Closing the outer end of a drone's right wing, this part also holds the ends of two carbon rods; 120 a year are made. It touches the ground first when the aircraft lands banked by more than about 6°; at less, the belly skid or a guard under the aileron's servo does. The wing's 0.5 mm skins end at a section of 324 mm chord and 35 mm depth; from the leading edge there, a 16 mm spar lies 100 mm aft and 2 mm up and reaches 10 mm past the skins, and a 3 mm hinge rod lies 243 mm aft and 1 mm up, on a line swept 7° forward, and reaches 11 mm past them. The aileron on that rod ends 3 mm inside the skins' end and swings 20° up and 15° down, the rod brings about 10 N, and both rods must be free to move 2.5 mm endwise as the wing shrinks in the cold.

A rounded end, a spar socket and a hinge bearing have to be in line, so I make them one print in PA12, which also takes knocks better than a thin formed cap.

The tip adds 35 mm to the wing and rounds off over the last 12 mm. Its shell is 0.8 mm and open toward the wing, so powder runs out. A lip 1.2 mm thick reaches 9 mm under the skins and gives them a glue face.

The spar's socket is 16.3 mm in bore and leaves 5 mm beyond the tube. The hinge bore is 3.2 mm; the rod sits 11.5 mm deep in it, with over 6 mm free beyond. Both exceed the 2.5 mm that the cold takes up.

From 5 mm behind the hinge line to the trailing edge, the tip is cut back square to that line, by up to 9 mm, to clear the aileron by 2.5 mm. Farther forward its plain end stands clear by more than that.

CAD program (CadQuery, mm):

```python
"""Wing tip right. It is drawn as the left tip and mirrored, so -x points outboard, y aft and z up. The origin lies in the wing joint, 965 inboard of the skins' end and 755 ahead of the leading edge there, at that edge's height."""

import math
import cadquery as cq

WING_WALL = 0.5
PRINT_WALL = 0.8
LIP_WALL = 1.2
SEAM = 0.09
BOND = 0.12
SEAT = 0.3
EDGE = 0.9
TRAIL = 1255
PANEL = 1000
WING_HINGE = 0.75
WING_ROOT, WING_TIP = (690, TRAIL, 52, 32), (757, 1072, 18, 15)
WING_SKIN = (8, 965)
AILERON = (402.5, 969)
END_GAP = 2.5
LIP = 9
HINGE_D = 3
MAIN_SPAR = (16, 15)
SPAR_AT = (855, 2)


def steps(a, b, count):
    return [a + (b - a) * k / count for k in range(count + 1)]


def blend(a, b, share):
    return [p + (q - p) * share for p, q in zip(a, b)]


def foil(lead, trail, up, low, a):
    """A point (y, z) of a wing section with NACA four-digit thickness; a runs from -1 at the upper trailing edge over 0 at the nose to 1."""
    t = a * a
    h = 2.969 * abs(a) - 1.26 * t - 3.516 * t ** 2 + 2.843 * t ** 3 - 1.036 * t ** 4
    return lead + (trail - lead) * t, up * h + EDGE * t if a < 0 else -low * h - EDGE * t


def wing_at(u, a):
    return foil(*blend(WING_ROOT, WING_TIP, u / PANEL), a)


def inward(shape, s, a):
    """The inward normal within the section at s, and how fast the surface moves that way along s."""
    (u0, v0), (u1, v1), (u2, v2), (u3, v3) = shape(s, a - 0.001), shape(s, a + 0.001), shape(s - 0.1, a), shape(s + 0.1, a)
    run = math.hypot(u1 - u0, v1 - v0)
    nu, nv = (v0 - v1) / run, (u1 - u0) / run
    return nu, nv, ((u3 - u2) * nu + (v3 - v2) * nv) / 0.2


def inset(shape, s, a, depth):
    """The point that lies depth under the surface."""
    (u, v), (nu, nv, slope) = shape(s, a), inward(shape, s, a)
    d = depth * math.hypot(1, slope)
    return u + nu * d, v + nv * d


def profile(shape, s, depth=0, end=1.0, count=40):
    """A wing section at x = s, as far back as that share of the chord."""
    points = [cq.Vector(s, *inset(shape, s, a, depth)) for a in steps(-math.sqrt(end), math.sqrt(end), count)]
    rear = shape(s, math.sqrt(end))[0]
    points[0], points[-1] = cq.Vector(s, rear, points[0].z), cq.Vector(s, rear, points[-1].z)
    return cq.Wire.assembleEdges([
        cq.Edge.makeSpline(points, parameters=list(range(count + 1))),
        cq.Edge.makeLine(points[-1], points[0]),
    ])


def wing_body(shape, stations, depth=0, end=1.0):
    return cq.Solid.makeLoft([profile(shape, s, depth, end) for s in stations], True)


def bar(d, start, end):
    start, end = cq.Vector(start), cq.Vector(end)
    way = end - start
    return cq.Solid.makeCylinder(d / 2, way.Length, start, way)


def bore(d, start, end, lead=0.4):
    """A hole from start to end with a lead-in at start."""
    start, end = cq.Vector(start), cq.Vector(end)
    return bar(d, start, end).fuse(cq.Solid.makeCone(d / 2 + lead, d / 2, lead, start, end - start))


def hinge_plane(shape, span, share):
    """X runs along the hinge line, which lies half way between the skins."""
    root, tip = (cq.Vector(u, *blend(shape(u, -math.sqrt(share)), shape(u, math.sqrt(share)), 0.5)) for u in (0, span))
    return cq.Plane(origin=root, xDir=tip - root, normal=(tip - root).cross(cq.Vector(0, 1, 0)))


WING_AXIS = hinge_plane(wing_at, PANEL, WING_HINGE)
HINGE_BORE = HINGE_D + 0.2


def on_hinge(x):
    return WING_AXIS.toWorldCoords((x, 0, 0))


def hinge_slab(length, front):
    """The space behind a line that lies parallel to the hinge."""
    return (
        cq.Workplane(WING_AXIS)
        .transformed(offset=(0, front, -50))
        .box(length, 200 - front, 100, centered=False)
    )


def wing_lip(start, end, share):
    """The skins are bonded onto it."""
    return wing_body(wing_at, (start, end), WING_WALL + BOND, share).cut(
        wing_body(wing_at, (start - 1, end + 1), WING_WALL + BOND + LIP_WALL, share + 0.02)
    )


TIP_ROUND = 12


def tip_at(u, a):
    """The wing's section, thinning and drawing in over the last few millimetres."""
    lead, trail, up, low = blend(WING_ROOT, WING_TIP, u / PANEL)
    full = math.sqrt(1 - (max(u - PANEL + TIP_ROUND, 0) / (TIP_ROUND + 0.3)) ** 2)
    return foil(lead + TIP_ROUND * (1 - full), trail - TIP_ROUND * (1 - full) / 2, up * full, low * full, a)


HINGE_END = AILERON[1] + 21


def make_wing_tip_left():
    edge = WING_SKIN[1] + SEAM
    stations = [edge, *[PANEL - TIP_ROUND * (1 - math.sin(t)) for t in steps(0, math.pi / 2.3, 4)], PANEL]
    outer = wing_body(tip_at, stations)
    lip = wing_lip(edge - LIP, edge + 2, WING_HINGE - 0.07)
    room = wing_body(tip_at, (edge - LIP - 2, *stations[1:4]), PRINT_WALL, 0.9).cut(
        hinge_slab(AILERON[1] + END_GAP + 3.2, -14.5).val()
    )
    return (
        cq.Workplane(obj=outer)
        .cut(hinge_slab(AILERON[1] + END_GAP, -13))
        .cut(room)
        .union(lip)
        .union(bar(MAIN_SPAR[0] + 3.2, (edge - LIP, *SPAR_AT), (stations[3] + 1, *SPAR_AT)))
        .union(bar(7, on_hinge(AILERON[1] + END_GAP + 0.5), on_hinge(HINGE_END + 2)))
        .cut(bore(MAIN_SPAR[0] + SEAT, (edge - LIP, *SPAR_AT), (PANEL - 2 * TIP_ROUND + 4, *SPAR_AT)))
        .cut(bore(HINGE_BORE, on_hinge(AILERON[1] + END_GAP), on_hinge(HINGE_END)))
    )


result = make_wing_tip_left().mirror("YZ")
```
